Design the lower case of a mains-powered controller, 200 a year. It carries a 1.3 kg transformer, circuit boards and a lid 317.2 wide, 225 deep and 100.3 high, whose open sides it closes. A hand puts 100 N on the lid.

Datum: middle of the floor's top; x right, y rearward, mm.

M3 points:
- feet (±135,±86)
- lid rails (±60,-108) (±60,108.3)
- posts (-49,-59) (1,-59) (-49,1) (1,1) (-139,101.5) (-106,76) (-47,90) (-139,65.5) (-106,40) (-47,54) (148,86) (148,-101.5) (22,-90) (22,-8) (120,-8) (-14,86)
- posts at y=102: x=-16, 31, 41.9, 75.2, 86.3, 111.3, 121.5, 146.5

Transformer M6 (-106.5,-27); earth M4 (-72,-88); post (148,86) earths the circuit.

Left side: four parts shed 12 W through M3 screws at y=96 and 60, 35 high, and y=78 and 42, 41.4 high, or 5 lower.

Air enters both sides near the front; 12 mm fingers mustn't. Room 40 °C, surface limit 65 °C, alcohol wipes.

The part must carry, close two sides and spread heat, so one folded U does all three. I take 3 mm 5052 aluminium, laser cut, bent twice at a 3 mm inner radius and black anodised, with both earth seats masked.

The left wall alone, cooled on both faces, would rise by about 12 W / (10 W/m²K × 0.042 m²) = 29 K, to 69 °C. The floor is the same sheet and draws heat away, which should bring it under the limit; that needs a test.

The walls are 318 mm apart inside, 0.4 mm clear of the lid on each side, and rise 102 mm, just above its top. Eight slots a side, 5 × 55.5 mm, let air in and keep fingers out. The power parts' screws get upright slots, 4 mm wide with 6 mm of travel, to take up their soldered height. The upper wall corners are rounded to 6 mm.

The model, in build123d:

```python
"""Base."""

from collections import namedtuple
from build123d import *

BASE_W, BASE_D, BASE_H, BASE_T = 324, 229, 105, 3
BASE_R = 3  # inner bend radius
BASE_CORNER = 6
VENT_W, VENT_L, VENT_PITCH, VENTS, FIRST_VENT = 5, 55.5, 9.7, 8, (-101.5, 47.2)
BRIDGES = [(96, 35), (60, 35)]  # rectifiers on the left wall: logic, motors
REGULATORS = [(78, 41.4), (42, 41.4)]  # 5 V, 24 V
WALL_SLOT_W, WALL_SLOT_DROP = 4, 6
FEET = [(x, y) for x in (-135, 135) for y in (-86, 86)]
WALL = BASE_T - BASE_W / 2
M3_CLEAR = 3.5
M4_CLEAR = 4.5
M6_CLEAR = 6.6
COVER_D = 225
COVER_T = 1.2
RAIL_T = 6
RAIL_SCREW_X = (-60, 60)
RAIL_OUT, SWING_ROOM = COVER_D / 2 - COVER_T - RAIL_T / 2, 0.3  # the front panel swings down past its rail
RAIL_Y = (SWING_ROOM - RAIL_OUT, RAIL_OUT)
DSUB = {9: (30.8, 25, 16.3), 15: (39.1, 33.3, 24.7), 25: (53, 47, 38.4)}
DSUB_SET = -1.4  # flanges, from the panel's outside
DSUB_FOOT = 9.12
DSUB_PADS_Y = COVER_D / 2 + DSUB_SET - DSUB_FOOT
HOST_X, NEXT_X, TRACK_X, PUMP_X = 134, 98.8, 58.5, 7.5
PORT_SCREWS = [(x + side * DSUB[ways][1] / 2, DSUB_PADS_Y)
               for x, ways in ((HOST_X, 9), (TRACK_X, 15), (PUMP_X, 25), (NEXT_X, 9)) for side in (-1, 1)]
TOROID = (-106.5, -27)
EARTH_SCREW = (-72, -88)
GROUND_POST = (148, 86)  # this standoff earths the circuit and the D-sub shells
Board = namedtuple("Board", "corner h size relief screws")
LOW_POST = 18
POST = 22
MAINS = Board((-54, -78), LOW_POST, (60, 103), None, [(x, y) for x in (-49, 1) for y in (-59, 1)])
LOGIC_SUPPLY, MOTOR_SUPPLY = (Board((-157, y - 7), LOW_POST, (115, 35.5), None, [(-139, y + 23.5), (-106, y - 2), (-47, y + 12)])
                              for y, _ in REGULATORS)
INTERFACE = Board((-22, -106), POST, (177, 216), (37, 150), [(148, -101.5), (22, -90), (22, -8), (120, -8), (-14, 86), GROUND_POST])
SUPPLY_SCREWS = LOGIC_SUPPLY.screws + MOTOR_SUPPLY.screws
LOW_POSTS, FLOOR_POSTS = SUPPLY_SCREWS + MAINS.screws, INTERFACE.screws + PORT_SCREWS

with BuildPart() as base:
    with BuildSketch(Plane.XZ) as section:
        with Locations((0, -BASE_T)):
            Rectangle(BASE_W, BASE_H, align=(Align.CENTER, Align.MIN))
        Rectangle(BASE_W - 2 * BASE_T, BASE_H, align=(Align.CENTER, Align.MIN), mode=Mode.SUBTRACT)
        fillet(section.vertices().group_by(Axis.Y)[1], BASE_R)
        fillet(section.vertices().group_by(Axis.Y)[0], BASE_R + BASE_T)
    extrude(amount=BASE_D / 2, both=True)
    fillet(base.edges().filter_by(Axis.X).group_by(Axis.Z)[-1], BASE_CORNER)
    with BuildSketch(Plane.YZ):  # air inlets, in both walls
        with Locations([(FIRST_VENT[0] + i * VENT_PITCH, FIRST_VENT[1]) for i in range(VENTS)]):
            SlotOverall(VENT_L, VENT_W, rotation=90)
    extrude(amount=BASE_W, both=True, mode=Mode.SUBTRACT)
    with BuildSketch(Plane.YZ.offset(WALL)):  # slots take up the height at which the power parts are soldered
        with Locations([(y, h - WALL_SLOT_DROP / 2) for y, h in BRIDGES + REGULATORS]):
            SlotCenterToCenter(WALL_SLOT_DROP, WALL_SLOT_W, rotation=90)
    extrude(amount=-BASE_T, mode=Mode.SUBTRACT)
    with BuildSketch():  # holes in the floor
        rails = [(x, y) for x in RAIL_SCREW_X for y in RAIL_Y]
        with Locations(FEET + rails + LOW_POSTS + FLOOR_POSTS):
            Circle(M3_CLEAR / 2)
        with Locations(TOROID):
            Circle(M6_CLEAR / 2)
        with Locations(EARTH_SCREW):
            Circle(M4_CLEAR / 2)
    extrude(amount=-BASE_T, mode=Mode.SUBTRACT)

result = base.part
```
